A thin steel tube runs through the middle of a robot's joint drive and turns with its output. It carries an angle sensor's magnet, so its free end must run true. In one drive of the seven in each robot, power wires also pass through the tube.

- Tube: 10 mm outside, 9 mm inside. Its end lies 0.3 mm below the outer face of the drive's cover.
- Cover: aluminium, 2.7 mm thick here, with a 13 mm hole on the tube's axis.
- On one side, a hood on the cover's outer face begins 8.5 mm from the axis.
- Motion: up to 23 rad/s, back and forth, with almost no side load.
- The wires form a 7.6 mm bundle and twist by up to 135° each way. They must not rub on the tube's edge.
- No upkeep. 700 a year.

Two jobs meet at the tube's end: guiding it, and keeping its edge away from the wires. One turned acetal bush does both. Acetal runs dry on steel, and the sliding speed is only 23 × 0.005 = 0.12 m/s.

The running bore is turned to 10.18 mm and takes in the last 2.4 mm of the tube. The seat is 13.08 mm, a press fit in the 13 mm hole, and its end is tapered to start it. A 15 mm collar rests on the cover and sets the depth. At 7.5 mm radius it stays 1 mm clear of the hood.

The bore is turned wider than it runs. The press squeezes the seat by 0.08 mm, and a wall of 1.45 mm passes about all of that on to the bore: 10.18 mm closes to about 10.1 mm in the cover, which leaves the tube 0.1 mm of play. A bore turned to 10.1 mm would close to about 10.02 mm. That would leave 0.02 mm, and the tube's own tolerance or a warm drive could use it up and make it bind.

Beyond the tube the bore narrows to 8.7 mm, less than the tube's 9 mm, so the wires lie on acetal and not on the steel edge. The mouth is rounded to 2 mm where they bend away, and still passes the 7.6 mm bundle.

The model, in FreeCAD:

```python
"""Hip guide bush. The encoder tube's rear bearing. Its rounded mouth keeps the wires off the tube's end."""

import FreeCAD as App
import Part
from FreeCAD import Vector
import math

SLIP = 0.04
GUIDE, MOUTH = (13, 15, 2.7), 1.3  # seat, collar and depth of the bush in a large cover; how much narrower than the tube its mouth is

tube = 10

(seat, collar, depth), bore = GUIDE, tube + 0.1 + 2 * SLIP  # the press on the seat closes the bore by about 2 * SLIP
mouth = (tube - MOUTH) / 2
top = 2.5
collar_round, mouth_round = 1, 2


def arc(x, z, r, start, end):
    """An arc in the XZ plane about (x, z), between two angles in degrees."""
    a, b, c = (
        Vector(x + r * math.cos(math.radians(t)), 0, z + r * math.sin(math.radians(t)))
        for t in (start, (start + end) / 2, end)
    )
    return Part.Arc(a, b, c).toShape()


sides = Part.makePolygon([Vector(x, 0, z) for x, z in (
    (mouth, top - mouth_round),
    (mouth, 0),
    (bore / 2, 0),
    (bore / 2, -depth),
    (seat / 2 - 0.2, -depth),
    (seat / 2 + SLIP, 0.6 - depth),
    (seat / 2 + SLIP, 0),
    (collar / 2, 0),
    (collar / 2, top - collar_round),
)])
profile = Part.Wire(sides.Edges + [
    arc(collar / 2 - collar_round, top - collar_round, collar_round, 0, 90),
    Part.LineSegment(Vector(collar / 2 - collar_round, 0, top), Vector(mouth + mouth_round, 0, top)).toShape(),
    arc(mouth + mouth_round, top - mouth_round, mouth_round, 90, 180),
])
bush = Part.Face(profile).revolve(Vector(0, 0, 0), Vector(0, 0, 1), 360)

result = bush
Part.show(result)
```
